Under the lid of a home standby generator, a panel must carry the controller on a slope and close a moulded wiring box with live mains parts, so that only a tool opens it. From the knee of the box's rim (x along the box, y back from its outer face, z up), the rim runs level to x = 73, where the next cover begins, and falls at 26° the other way to an end wall leaning from x = -292 to -295; a partition at y = 180 forms the back only up to z = -61, bosses with 5 mm pilots sit on the face at x, z = -205, -110 and -14, -19, and 5 mm high vent hoods fill x = -249 to -174 below z = -135. The controller's case, 220 × 124 mm with 3 mm lugs at its upper end, is centred 170 mm down the slope at y = 89, its bezel's two screws sit 120 mm further down and 58 mm to each side, and 20,000 earthed panels a year must stand damp air from -20 to 40 °C.

The panel has to hold the controller and keep hands off the mains. I blank and fold it from 1.5 mm DC01 steel, to which an earth stud can be welded, and powder coat it.

The opening is 224.5 × 125.5 mm. The case drops in with its lugs, then slides up the slope until they reach 2.5 mm under the edge, so two screws at the lower end are enough.

The front skirt is 24 mm deep and carries the 7 mm holes over the bosses. Beside the vent hoods it is cut back to 14.5 mm, because the full depth would hit them. At the back, the level part has a 63 mm skirt, and a triangular apron under the slope reaches past the partition's top. Without these the box would be open behind.

The skirts stop 7 mm either side of the knee, otherwise the top could not bend there. Cut edges are broken by 0.2 mm so that the powder covers them.

CAD program (build123d, mm):

```python
"""Control panel. The knee of the box's rim, from which the brief measures, is at (32, -552, 760) here."""

import math
from build123d import *

EDGE_BREAK = 0.2  # panels that are too large to tumble have their cut edges brushed so far by hand, before they are coated
SHEET_T = 1.5
FRAME_TOP = 699
PARTITION_Y = -372
CLEAR = 7
CHANNEL_Y = -552
BOX_FRONT_X = -260
BOX_TOP = 764
PANEL_SLOPE, PANEL_KNEE_X, PANEL_END_X = 26, 32, 104
PANEL_SCREWS = [(-173, 650), (18, 741)]
PANEL_PLANE = Plane(Pos(PANEL_KNEE_X, 0, BOX_TOP) * Rot(0, -PANEL_SLOPE, 0))
CONTROLLER_S, CONTROLLER_Y = -170, -463
CONTROLLER = PANEL_PLANE.location * Pos(CONTROLLER_S, CONTROLLER_Y, 0)
BEZEL_SCREWS = [(-120, -58), (-120, 58)]
CASE = (220, 124)
CASE_LUG = 3
WAYS = {"x": Vector(1, 0, 0), "y": Vector(0, 1, 0), "z": Vector(0, 0, 1)}


def across(axis, at):
    """The sketch plane square to an axis. Its (u, v) are (y, z) across x, (x, z) across y and (x, y) across z."""
    return {"x": Plane.YZ.offset(at), "y": Plane.XZ.offset(-at), "z": Plane.XY.offset(at)}[axis]


def rounded_path(points, radii, closed):
    """Lines through the points, with an arc of each radius in its corner."""
    edges, stops = [], []
    for k, (here, radius) in enumerate(zip(points, radii)):
        if not radius:
            stops.append((here, here))
            continue
        back, on = (points[k - 1] - here).normalized(), (points[(k + 1) % len(points)] - here).normalized()
        half = math.radians(back.get_angle(on)) / 2
        reach = radius / math.tan(half)
        stops.append((here + back * reach, here + (back + on).normalized() * (radius / math.sin(half) - radius), here + on * reach))
    for k, stop in enumerate(stops):
        if len(stop) == 3:
            edges.append(Edge.make_three_point_arc(*stop))
        following = stops[(k + 1) % len(stops)][0]
        if (closed or k + 1 < len(stops)) and (following - stop[-1]).length > 1e-6:
            edges.append(Edge.make_line(stop[-1], following))
    return Wire(edges)


def area_of(corners):
    return sum(a[0] * b[1] - b[0] * a[1] for a, b in zip(corners, [*corners[1:], corners[0]])) / 2


def outline(corners):
    corners = corners if area_of(corners) > 0 else corners[::-1]
    return Face(rounded_path([Vector(c[0], c[1]) for c in corners], [c[2] if len(c) > 2 else 0 for c in corners], True))


def box(u0, u1, v0, v1, radius=0):
    (u0, u1), (v0, v1) = sorted((u0, u1)), sorted((v0, v1))
    return [(u0, v0, radius), (u1, v0, radius), (u1, v1, radius), (u0, v1, radius)]


def centred(length, width, radius=0, at=(0, 0)):
    return box(at[0] - length / 2, at[0] + length / 2, at[1] - width / 2, at[1] + width / 2, radius)


def rect(*sizes):
    return outline(box(*sizes))


def discs(diameter, places=((0, 0),)):
    return [Pos(u, v) * Face(Wire.make_circle(diameter / 2)) for u, v in places]


def mitre(before, here, after, distance):
    """A corner moved to the left of its path, and whether the path turns left there."""
    a, b = (Vector(q[0] - p[0], q[1] - p[1]).normalized() for p, q in ((before or here, here if before else after), (here if after else before, after or here)))
    shift = Vector(-a.Y - b.Y, a.X + b.X) * (distance / (1 + a.dot(b)))
    return here[0] + shift.X, here[1] + shift.Y, a.cross(b).Z > 0


def folded(thickness, path):
    """The section of bent sheet that lies to the left of a path. The inside radius is one thickness unless a corner gives its own."""
    near, far = [], []
    for k, corner in enumerate(path):
        bend = 0 < k < len(path) - 1
        u, v, left = mitre(path[k - 1] if k else None, corner, path[k + 1] if k + 1 < len(path) else None, thickness)
        inside = corner[2] if len(corner) > 2 else thickness
        near.append((corner[0], corner[1], bend and inside + thickness * left))
        far.append((u, v, bend and inside + thickness * (not left)))
    return outline(near + far[::-1])


def pad(axis, start, end, sketch, mode=Mode.ADD, at=Location()):
    """Extrudes one face or several from start to end along an axis, in the frame at."""
    faces = [at * across(axis, start).location * face for face in (sketch if isinstance(sketch, list) else [sketch])]
    way = (at * Pos(WAYS[axis] * (end - start))).position - at.position
    extrude(faces, way.length, dir=way.normalized(), mode=mode)


def cut(axis, start, end, sketch, at=Location()):
    pad(axis, start, end, sketch, Mode.SUBTRACT, at)


def sharp_edges(builder, hollow):
    """The edges at which two faces meet in a hollow, or else in a ridge."""
    sides = {}
    for face in builder.faces():
        for edge in face.edges():
            sides.setdefault(edge, []).append((face.normal_at(edge @ 0.5), edge % 0.5))
    return [edge for edge, pair in sides.items() if pair[0][0].cross(pair[-1][0]).dot(pair[0][1]) * (-1 if hollow else 1) > 0.5]


def cut_edges(builder, thickness):
    """Where a sheet's two skins meet its cut faces."""
    return ShapeList(edge for edge in sharp_edges(builder, False) if abs(edge.length - thickness) > 1e-4)


def break_edges(builder, thickness, edge):
    if edge:
        chamfer(cut_edges(builder, thickness), edge)


def round_corners(builder, thickness, radius):
    """Rounds the corners of a sheet piece's outline, but for those that a bend runs into."""
    on_curves = {corner for face in builder.faces() if face.geom_type != GeomType.PLANE for corner in face.vertices()}
    fillet([edge for edge in builder.edges() if abs(edge.length - thickness) < 1e-4 and not on_curves & set(edge.vertices())], radius)


def panel_z(x):
    """The height of the control panel's sloping top."""
    return BOX_TOP + (x - PANEL_KNEE_X) * math.tan(math.radians(PANEL_SLOPE))


def box_skirts(start, end, depth, back_depth, at):
    """A cover's two skirts, over the wiring box's face and down its open back; z = 0 is the cover's top."""
    face, back = CHANNEL_Y - SHEET_T, PARTITION_Y - 1
    pad("x", start, end, folded(SHEET_T, [(back, -back_depth), (back, 0), (face, 0), (face, -depth)]), at=at)


edge = EDGE_BREAK

lip_x, relief = BOX_FRONT_X - 5, 2 * SHEET_T + 0.5
low, high = (PANEL_PLANE.from_local_coords((s, 0, -24)) for s in (-112, -7))  # on the back skirt's edge
apron = [(low.X, low.Z), (high.X, low.Z), (high.X, high.Z)]
with BuildPart(mode=Mode.PRIVATE) as top:
    pad("y", CHANNEL_Y - SHEET_T + relief, PARTITION_Y - 1 - relief,
        folded(SHEET_T, [(PANEL_END_X, BOX_TOP), (PANEL_KNEE_X, BOX_TOP), (lip_x, panel_z(lip_x)), (lip_x, panel_z(lip_x) - 12)]))
    fillet(top.edges().filter_by(Axis.X).group_by(Axis.Z)[0], 2)
with BuildPart() as part:
    box_skirts(-318, -7, 24, 24, PANEL_PLANE.location)
    cut("y", CHANNEL_Y - 3, CHANNEL_Y + 1, rect(-325, -245, -30, -14.5, 2), PANEL_PLANE.location)  # clears the vents
    pad("y", PARTITION_Y - 1 - SHEET_T, PARTITION_Y - 1, outline(apron))  # closes the box's back above the partition
    box_skirts(PANEL_KNEE_X + 7, PANEL_END_X, 24, BOX_TOP - FRAME_TOP - 2, Pos(0, 0, BOX_TOP))
    round_corners(part, SHEET_T, 2)
    add(top.part)
    cut("z", -3, 1, [outline(centred(CASE[0] + CASE_LUG + 1.5, CASE[1] + 1.5, 4, (-CASE_LUG / 2 - 0.25, 0))), *discs(3.3, BEZEL_SCREWS)], CONTROLLER)
    cut("y", CHANNEL_Y - 3, CHANNEL_Y + 1, discs(CLEAR, PANEL_SCREWS))
    break_edges(part, SHEET_T, edge)

result = part.part
```
